- Driven wheel in a toy robot's boot: it turns an elastic tyre on hard floors at about 100 rpm.
- Tyre: 34 mm outside, 8 mm wide, 28.3 mm bore with a groove 2 mm wide and 0.8 mm deep round its middle. It must not creep off sideways when the robot spins on the spot.
- Axle: 3 mm steel, knurled. Measured from the tyre's mid-plane, its collar begins at 4.7 mm on one side; a fixed bush begins at 5.0 mm on the other.
- Beyond 4.9 mm on the collar's side, gear-pin seats stand still beside the wheel.
- Worst load: 28 N on the tyre and 0.40 N m through the axle, when a child leans on the robot and pushes.
- 200,000 a year.

Torque has to pass from a 3 mm axle into plastic by a press fit alone, so the hub is as long as the gap allows: 9.4 mm, from the collar to 0.3 mm short of the bush. At 0.40 N m the plastic round the knurl shears at 400 / (2π x 1.5² x 9.4) = 3 MPa. The bore is 2.95 mm, with a lead-in at both ends.

I choose acetal because the hub stays stretched for life; ABS under such lasting stress tends to crack, above all near grease.

The rim is 29 mm across, so the tyre's 28.3 mm bore is stretched by 2.5 % and grips. A ridge 2 mm wide and 0.8 mm high fills the tyre's groove and holds it against side forces.

A closed web of 1.6 mm joins hub and rim in the mid-plane, right under the load. The wheel is the same on both sides, so it can't be pressed on the wrong way round.

The model, in OpenSCAD:

```openscad
// Drive wheel.

$fn = 96;

THIN_WALL = 1.6;
PRESS = 0.05;
RIM_R = 14.5;
WHEEL_HALF = 4;
RIDGE_HIGH = 0.8;
RIDGE_HALF = 1;
AXLE_D = 3;
HUB_HALF = 4.7;
HUB_D = 6.2;

function unit(v) = v / norm(v);
function xy(c) = [c[0], c[1]];

// The points of a corner (u, v, radius) between its neighbours.
function turn(before, here, after) =
    let (p = xy(here), r = here[2])
    r == 0 ? [p] :
    let (
        a = unit(xy(before) - p),
        b = unit(xy(after) - p),
        half_angle = acos(a * b) / 2,
        centre = p + unit(a + b) * r / sin(half_angle),
        from = p + a * r / tan(half_angle) - centre,
        side = sign(from[0] * b[1] - from[1] * b[0]),
        start = atan2(from[1], from[0]),
        sweep = side * (180 - 2 * half_angle),
        steps = ceil($fn / 8)
    )
    [for (i = [0:steps]) centre + r * [cos(start + sweep * i / steps), sin(start + sweep * i / steps)]];

// A sketch through corners, rounded where they have a radius.
module outline(corners) {
    n = len(corners);
    polygon([
        for (i = [0:n - 1])
            each turn(corners[(i + n - 1) % n], corners[i], corners[(i + 1) % n])
    ]);
}

// A section of (radius, place along the axis) revolved about the x axis.
module turned(section) {
    rotate([0, 90, 0])
        rotate_extrude()
            outline(section);
}

// Half the section of the rim's ridge, on a seat of that radius.
function rim_ridge(r) = [
    [r, RIDGE_HALF, 0],
    [r + RIDGE_HIGH, RIDGE_HALF - 0.2, 0.3]
];

rim = concat(
    [[RIM_R - 0.3, WHEEL_HALF, 0], [RIM_R, WHEEL_HALF - 1, 0]],
    rim_ridge(RIM_R)
);
bore_d = AXLE_D - PRESS;

inner = rim[0][0] - THIN_WALL;
half = concat(
    [
        [bore_d / 2, HUB_HALF - 0.3, 0],
        [bore_d / 2 + 0.15, HUB_HALF, 0],
        [HUB_D / 2, HUB_HALF, 0],
        [HUB_D / 2 + 0.15, 0.8, 0.5],
        [inner - 0.1, 0.8, 0.5],
        [inner, WHEEL_HALF, 0]
    ],
    rim
);

turned(concat(
    half,
    [for (i = [len(half) - 1:-1:0]) [half[i][0], -half[i][1], half[i][2]]]
));
```
